The hollow steel column under a welding robot doubles as its junction box, and its side opening needs a cover. The opening is 90 mm wide and 150 mm high with 10 mm corners, in a wall that is flat over 136 mm. Around it, counted from the opening's centre, the wall has M4 threads at ±53 mm across and ±83 mm up. A 180 g terminal box, 64 x 80 x 34 mm, must come out with the cover; its M4 threads lie at ±24 and ±30 mm. Spatter hits the outside. It is opened only for service, and 40 are made a year.

A flat cover is enough, as it carries only a 180 g box and keeps spatter out. I laser-cut it from 2 mm DC01 sheet and powder-coat it; there is nothing to bend.

It laps the opening by 16 mm all round, which makes it 122 x 182 mm. The fixing holes then sit in the middle of the lap, 8 mm from the opening and 8 mm from the cover's edge. At 122 mm it also stays on the flat of the wall, 7 mm short of the rounded corners on each side.

Four more 4.5 mm holes in the middle hold the terminal box on the inside, so one set of screws brings cover and terminals out together. There is no gasket: the cover stops spatter, but it is not dust-tight.

CAD program (CadQuery, mm):

```python
"""Hatch."""

import cadquery as cq

CLEAR = {3: 3.4, 4: 4.5, 5: 5.5, 6: 6.6, 8: 9, 10: 11}
HATCH = (90, 150)
HATCH_LAP = 16
HATCH_T = 2
HATCH_SCREWS = [(x, z) for x in (-53, 53) for z in (-83, 83)]
JUNCTION_SCREWS = [(x, z) for x in (-24, 24) for z in (-30, 30)]


def make_hatch():
    return (
        cq.Workplane("XY")
        .rect(HATCH[0] + 2 * HATCH_LAP, HATCH[1] + 2 * HATCH_LAP)
        .extrude(HATCH_T)
        .edges("|Z")
        .fillet(8)
        .faces(">Z")
        .workplane(origin=(0, 0, HATCH_T))
        .pushPoints(HATCH_SCREWS + JUNCTION_SCREWS)
        .hole(CLEAR[4])
    )


result = make_hatch()
```
